- Seals a plastic cap on a robot joint's housing against dust and splashes, IP54.
- Housing rim: a tube, 90.6 mm outside and 85.5 inside, cut off on a slant of 23°.
- The cap comes to rest on stops, with its sealing face parallel to the rim and 1.3 mm above it, measured along the tube; square to the rim the gap is 1.2 mm.
- Round that face the cap has a lip, whose inside is a 91.2 mm cylinder about the tube's axis.
- Three M3 screws through plastic bosses pull the cap down; they take only 0.15 N m.
- The cap is opened for service, so the seal must recover.
- 6,000 a year.

A tube cut at 23° has an oval rim, so a round gasket would miss it at the long ends. I divide the long axis by cos 23°: the outline is 98.9 × 91.0 mm and the opening 93.5 × 86.1. Seen along the tube, its outline lies 0.1 mm inside the cap's lip and 0.3 mm back from the housing's bore. The edges are cut square to the sheet, so at the long ends one face lies 2 × sin 23° = 0.8 mm beyond the other in that view. There the soft foam presses on the lip and may stand a few tenths into the bore, which does no harm.

The stops fix the gap at 1.3 mm along the tube, which is 1.3 × cos 23° = 1.2 mm through the sheet. A 2 mm sheet is then squeezed by 40 %, which takes up unevenness in a cast rim and a moulded cap. Solid rubber squeezed that far over some 680 mm² would push back with several hundred newtons and bow the cap between its screws. Closed-cell EPDM foam needs far less, keeps water out and recovers when the cap comes off.

It is a flat outline in sheet, so a steel-rule die cuts it in one stroke.

The model, in CadQuery:

```python
"""Large cap gasket."""

import math
import cadquery as cq

TOP_STEP = 2.25  # bore under the cap, below the outside
GASKET = 2

r, rim_slope = 45, 23
top_r = r - TOP_STEP


def gasket_ovals():
    """Half axes of the gasket's outside and of its opening."""
    return [(y / math.cos(math.radians(rim_slope)), y) for y in (r + 0.5, top_r + 0.3)]


def make_cap_gasket():
    """Flat, and oval because the rim is cut on a slant"""
    outside, opening = gasket_ovals()
    return cq.Workplane("XY").ellipse(*outside).ellipse(*opening).extrude(GASKET)


result = make_cap_gasket()
```
